Two parallel lift shafts in a warehouse robot must turn together, and this part couples their levers through pins 260 mm apart, pushing with up to 3.5 kN. Each pin runs in a pressed-in lined bush, 19 mm outside and 12 mm long with a 1 mm flange, and offers 14 mm between the lever and its own head. If the lift overruns at the top of its stroke, the line between the pins comes down to 15 mm above a bearing housing; 1,600 are needed a year, for a dusty place without regular greasing.

The load is a push along a straight line, so a flat bar with two eyes will do. I laser-cut it from 12 mm S355 plate, which takes the 11 mm of bush below the flange. With the 1 mm flange that leaves 1 mm free in the 14 mm gap.

The eyes have a 16 mm radius, which gives 6.5 mm of wall round the 19 mm bores. A bar as wide as the eyes would strike the bearing housing, because it reaches 16 mm below the pin line and only 15 mm is free. The bar is therefore 18 mm wide and passes 6 mm above it, with 16 mm radii into the eyes.

The narrow bar is still strong: 3,500/(18 × 12) = 16 MPa. Its Euler load sideways is about 80 kN, over twenty times the load. The bores are finished to size after cutting, with a lead-in on the side from which the bushes are pressed.

CAD program (CadQuery, mm):

```python
"""Tie rod."""

import cadquery as cq

SHAFT_YS = (63, -197)
BAR_T = 12
BAR_W = 18
EYE_R = 16
LINK_BUSH_D = 19
LEAD_IN = 0.5
TIE_L = SHAFT_YS[0] - SHAFT_YS[1]

bushed = [(0, 0), (TIE_L, 0)]

eyes = cq.Workplane("XY").pushPoints(bushed).circle(EYE_R).extrude(BAR_T)

plate = (
    cq.Workplane("XY")
    .box(TIE_L, BAR_W, BAR_T, centered=(False, True, False))
    .union(eyes)
    .edges("|Z")
    .filter(lambda e: 0 < e.Center().x < TIE_L)
    .fillet(16)
)

result = (
    plate.faces(">Z")
    .workplane(origin=(0, 0, BAR_T))
    .pushPoints(bushed)
    .cskHole(LINK_BUSH_D, LINK_BUSH_D + 2 * LEAD_IN, 90)
)
```
